In a ride height sensor, a plastic cover holds the shaft's bearing bush. Something must give that bush a firm, lasting seat inside the plastic.

- Bush: wrapped steel with a dry lining, for an 8 H7 seat. It is 8 mm long including a flange 12 mm across and 1 mm thick. The bend under the flange needs a clearance of 1 mm x 45°.
- Shaft seal: 12 mm across, rests against the other end. From there to the flange's seat is 7.3 mm.
- Cover: plastic tower 15 to 16 mm across, moulded round this part, which must neither turn nor pull out.
- Load: 30 N across the shaft, 29.7 mm outboard of the flange's seat.
- The press fit must hold from -40 to +105 °C.
- Quantity: 100,000 a year.

Plastic creeps under a lasting press fit, so the seat is steel and the bush grips steel in steel. Both then grow alike with heat.

Cold-heading steel C10C suits a short collared sleeve at this number: headed, pierced and zinc plated, then countersunk and reamed to 8 H7. Reaming comes last so that plating does not alter the fit.

The sleeve is 11 mm across, a wall of 1.5 mm, and 7.3 mm long to span from seal to flange. A hexagon collar, 12 mm across flats and 1.5 mm thick, sits at mid-length. Its flats stop the sleeve turning and its faces stop it pulling out, with at least 0.5 mm of plastic left outside its corners.

The flange end has the 1 mm x 45° chamfer that the bush asks for. This leaves a ring from 10 to 11 mm across, 16.5 mm², for the flange to sit on.

The model, in FreeCAD:

```python
"""Bush seat."""

import math

import FreeCAD as App
import Part
from FreeCAD import Vector

TOWER_Z = -6.9
BUSH_SEAT_Z = 4.6
SEAL_W = 4
SEAL_SUNK = 0.2
BUSH_D = 8
BUSH_FLANGE_T = 1
SEAT_D = 11
SEAT_AF = 12
SEAT_LEAD = BUSH_FLANGE_T
SEAT_Z = TOWER_Z + SEAL_SUNK + SEAL_W
SEAT_L = BUSH_SEAT_Z - SEAT_Z
SLEEVE_COLLAR_T = 1.5


def collared_sleeve(outside, bore, length, across_flats):
    """A sleeve to be moulded in: its hexagon collar keys it against turning and pulling out."""
    corner_r = across_flats / 2 / math.cos(math.pi / 6)
    z = (length - SLEEVE_COLLAR_T) / 2
    corners = [
        Vector(corner_r * math.cos(i * math.pi / 3), corner_r * math.sin(i * math.pi / 3), z)
        for i in range(6)
    ]
    hexagon = Part.Face(Part.makePolygon(corners + corners[:1]))
    collar = hexagon.extrude(Vector(0, 0, SLEEVE_COLLAR_T))
    sleeve = Part.makeCylinder(outside / 2, length).fuse(collar)
    return sleeve.cut(Part.makeCylinder(bore / 2, length)).removeSplitter()


lead = Part.makeCone(
    BUSH_D / 2, BUSH_D / 2 + SEAT_LEAD, SEAT_LEAD, Vector(0, 0, SEAT_L - SEAT_LEAD)
)
seat = collared_sleeve(SEAT_D, BUSH_D, SEAT_L, SEAT_AF).cut(lead)

result = seat
Part.show(result)
```
